Drive-end shield of a three-phase motor that hangs from it on a gearbox. Datum: the joint with the motor frame, y = 0, outward positive.

- Frame: spigot 126 mm, 4 long, fitted with sealing compound; four M5 threads on a 139 circle, at 0, 90, 180 and 270°.
- Winding: ends 4 mm inside the joint, 110 mm across.
- Shaft: 20 mm, with a 20 x 47 x 14 bearing from y = 12 to 26, pushed outward by a spring at the far end, and a 20 x 35 x 7 lip seal ending at y = 35.
- Gearbox: IEC 80 B14 face at y = 35, 120 across, spigot 80 x 3, four M6 bolts on a 100 circle at 45°, entering about 10 mm.
- Loads: the motor's weight, about 10 kg, and 9.8 Nm.
- Hosed daily; condensation must have a way out.
- 20,000 a year.

Bearing, frame and gearbox all take their centre from this part. It is die cast in aluminium A380, turned from both sides, drilled and tapped in a jig, and painted.

- A bell runs from the 126 mm recess to the 120 mm mounting face. The recess fits over the frame's spigot.
- The bearing seat ends in a floor at y = 26, which takes the spring's push. The smaller 35 mm bore beyond it holds the seal.
- The seat's hub has a 4 mm wall. Four ribs, 2.5 mm thick, run from it to the bosses of the M6 threads, where the motor's weight comes in.
- Those threads are 12 mm deep.
- Four lugs, 10 mm thick, carry the M5 screws. They stand 5.5 mm from the lugs' tips, only 1.1 diameters, which keeps the outline small.
- Condensation leaves by four 5 mm drain holes, closed by rubber plugs, at y = 22 and in line with the lugs, so that one lies lowest whichever side is down; that one is unplugged at service. It leaves about 1 mm of water, well below the winding. With a single hole, level with the shaft, water would stand about 58 mm deep, over the winding and in the bearing, before it ran out.
- The drain holes empty the motor only in front of the stator, which fills the frame's bore. The rear shield's designer is asked for four 5 mm holes with plugs too, one toward each side and clear of the screw heads there.

CAD program (FreeCAD, mm):

```python
"""Front shield."""

from math import radians, sin, tan

import FreeCAD as App
import Part
from FreeCAD import Vector

STOCK, DRAFT = 0.5, 1.5  # machining stock and draft of the die castings
PITCH = 1  # M6
B6204_D, B6204_W = 47, 14
MOTOR_SEAL_D = 35
B14_R = 60
B14_SPIGOT_R = 40
B14_SPIGOT_H = 3
B14_PCD = 100
BARREL_R = 65
BAND_R = 65.7
FRONT_L = 35
REGISTER_R = 63
REGISTER_L = 4
FRONT_SEAT_Y = 12
EAR_L = 10
EAR_W = 13.5
EAR_TIP = 75
TIE_R = 69.5
DRAIN_Y = 22
PLUG_HOLE = 5

ORIGIN = Vector(0, 0, 0)
AXIS = Vector(0, 1, 0)


def turned(points):
    """The section (radius, station) revolved about the Y axis; a third number rounds that corner."""
    first = Vector(points[0][0], points[0][1], 0)
    last = first
    edges = []
    for before, p, after in zip(points, points[1:], points[2:] + points[:1]):
        corner = Vector(p[0], p[1], 0)
        if len(p) > 2:
            back = (Vector(before[0], before[1], 0) - corner).normalize()
            ahead = (Vector(after[0], after[1], 0) - corner).normalize()
            half = back.getAngle(ahead) / 2
            start = corner + back * (p[2] / tan(half))
            end = corner + ahead * (p[2] / tan(half))
            middle = corner + (back + ahead).normalize() * (p[2] / sin(half) - p[2])
            edges.append(Part.LineSegment(last, start).toShape())
            edges.append(Part.Arc(start, middle, end).toShape())
            last = end
        else:
            edges.append(Part.LineSegment(last, corner).toShape())
            last = corner
    edges.append(Part.LineSegment(last, first).toShape())
    return Part.Face(Part.Wire(edges)).revolve(ORIGIN, AXIS, 360)


def four(shape, start=0):
    """Four copies of the shape about the Y axis, the first at the start angle."""
    return [shape.rotated(ORIGIN, AXIS, start + 90 * k) for k in range(4)]


# The bell, lugs and bearing hub; y = 0 is the joint with the frame
face, shoulder, floor = FRONT_L + STOCK, 28, FRONT_L - 4
hub = B6204_D / 2 + 4

bell = turned([
    (0, -STOCK), (BAND_R, -STOCK), (BAND_R - 0.2, EAR_L - 0.7), (BARREL_R - 0.2, EAR_L - 0.1),
    (BARREL_R - 1.2, shoulder, 6), (B14_R + 0.1, face - 2), (B14_R, face), (0, face),
])

# Each lug is drafted, with tapering rounds at its two outer corners
lug_h, lug_r = EAR_L + STOCK, 2
inset = lug_h * tan(radians(DRAFT))
root, side = EAR_TIP - EAR_W, EAR_W / 2
round_x, round_z = EAR_TIP - lug_r, side - lug_r
lug_long = Part.makeWedge(
    root, -STOCK, -round_z, -round_z, root,
    EAR_TIP, EAR_L, round_z, round_z, EAR_TIP - inset,
)
lug_wide = Part.makeWedge(
    root, -STOCK, -side, -side + inset, root,
    round_x, EAR_L, side, side - inset, round_x,
)
lug_corner = Part.makeCone(lug_r, lug_r - inset, lug_h, ORIGIN, Vector(0, 0, 1), 90)
lug_corner = lug_corner.rotated(ORIGIN, Vector(1, 0, 0), -90)
lug = lug_long.multiFuse([
    lug_wide,
    lug_corner.translated(Vector(round_x, -STOCK, -round_z)),
    lug_corner.rotated(ORIGIN, AXIS, -90).translated(Vector(round_x, -STOCK, round_z)),
])
lug = lug.removeSplitter()

# The seam of the cavity lies under a rib
cavity = turned([
    (REGISTER_R - 1.6, REGISTER_L), (REGISTER_R - 2.8, shoulder - 1, 4), (B14_R - 3.5, floor),
    (hub + 0.6, floor, 2), (hub, FRONT_SEAT_Y), (0, FRONT_SEAT_Y), (0, REGISTER_L),
]).rotated(ORIGIN, AXIS, 45)

# Drafted ribs between the hub and the barrel
rib_l, rib_w, rib_h = 35, 2.5, 9.2
rib_x, rib_y = 43.6, floor - 9
grow = rib_h * tan(radians(DRAFT))
rib = Part.makeWedge(
    rib_x - rib_l / 2, rib_y, -rib_w / 2, -rib_w / 2 - grow, rib_x - rib_l / 2 - grow,
    rib_x + rib_l / 2, rib_y + rib_h, rib_w / 2, rib_w / 2 + grow, rib_x + rib_l / 2 + grow,
)

spigot = turned([
    (B14_SPIGOT_R - 4.5, face), (B14_SPIGOT_R - 4, FRONT_L + B14_SPIGOT_H),
    (B14_SPIGOT_R + 0.4, FRONT_L + B14_SPIGOT_H), (B14_SPIGOT_R + STOCK, face),
])
shield = bell.multiFuse(four(lug)).cut(cavity).multiFuse(four(rib, 45)).fuse(spigot)
shield = shield.removeSplitter()

# Round bosses behind the flange holes, growing with draft toward the foot
post_y = FRONT_L - 18
post = turned([(0, post_y), (5.8, post_y, 1.5), (5.8 + 16 * tan(radians(2)), post_y + 16), (0, post_y + 16)])
post = post.translated(Vector(B14_PCD / 2, 0, 0))
for boss in four(post, 45):
    shield = shield.fuse(boss)
shield = shield.removeSplitter()

# Cast groove around the shaft seal
shield = shield.cut(turned([(20.5, face), (21, face - 2.5, 1), (25, face - 2.5, 1), (27.5, face)]))

# Machined joint and register, bearing and seal bore, flange face
recess = turned([
    (90, -1), (90, 0), (REGISTER_R + 0.4, 0), (REGISTER_R, 0.4),
    (REGISTER_R, REGISTER_L + 0.5), (0, REGISTER_L + 0.5), (0, -1),
])
bore = turned([
    (B6204_D / 2 + 0.5, FRONT_SEAT_Y), (B6204_D / 2, FRONT_SEAT_Y + 0.5),
    (B6204_D / 2, FRONT_SEAT_Y + B6204_W), (MOTOR_SEAL_D / 2, FRONT_SEAT_Y + B6204_W),
    (MOTOR_SEAL_D / 2, FRONT_L + 1), (0, FRONT_L + 1), (0, FRONT_SEAT_Y),
])
b14_face = turned([
    (B14_SPIGOT_R - 0.5, FRONT_L + B14_SPIGOT_H), (B14_SPIGOT_R, FRONT_L + B14_SPIGOT_H - 0.5),
    (B14_SPIGOT_R, FRONT_L), (70, FRONT_L), (70, FRONT_L + B14_SPIGOT_H),
])
shield = shield.cut(recess).cut(bore).cut(b14_face)

# Tapped flange holes: the thread, then the tapping drill beyond it
flange_hole = Vector(B14_PCD / 2, FRONT_L, 0)
thread = Part.makeCylinder(6 / 2, 12, flange_hole, -AXIS)
drill = Part.makeCylinder((6 - PITCH) / 2, 12 + 1.5 * PITCH + 0.1, flange_hole, -AXIS)
for hole in four(thread.fuse(drill), 45):
    shield = shield.cut(hole)

# Tie bolt holes through the lugs
tie = Part.makeCylinder(5.5 / 2, EAR_L + 2, Vector(TIE_R, -1, 0), AXIS)
for hole in four(tie):
    shield = shield.cut(hole)

# Drain holes in line with the lugs, so that one lies lowest whichever side is down
drain = Part.makeCylinder(PLUG_HOLE / 2, 7, Vector(BARREL_R, DRAIN_Y, 0), Vector(-1, 0, 0))
for hole in four(drain):
    shield = shield.cut(hole)

result = shield.removeSplitter()
Part.show(result)
```
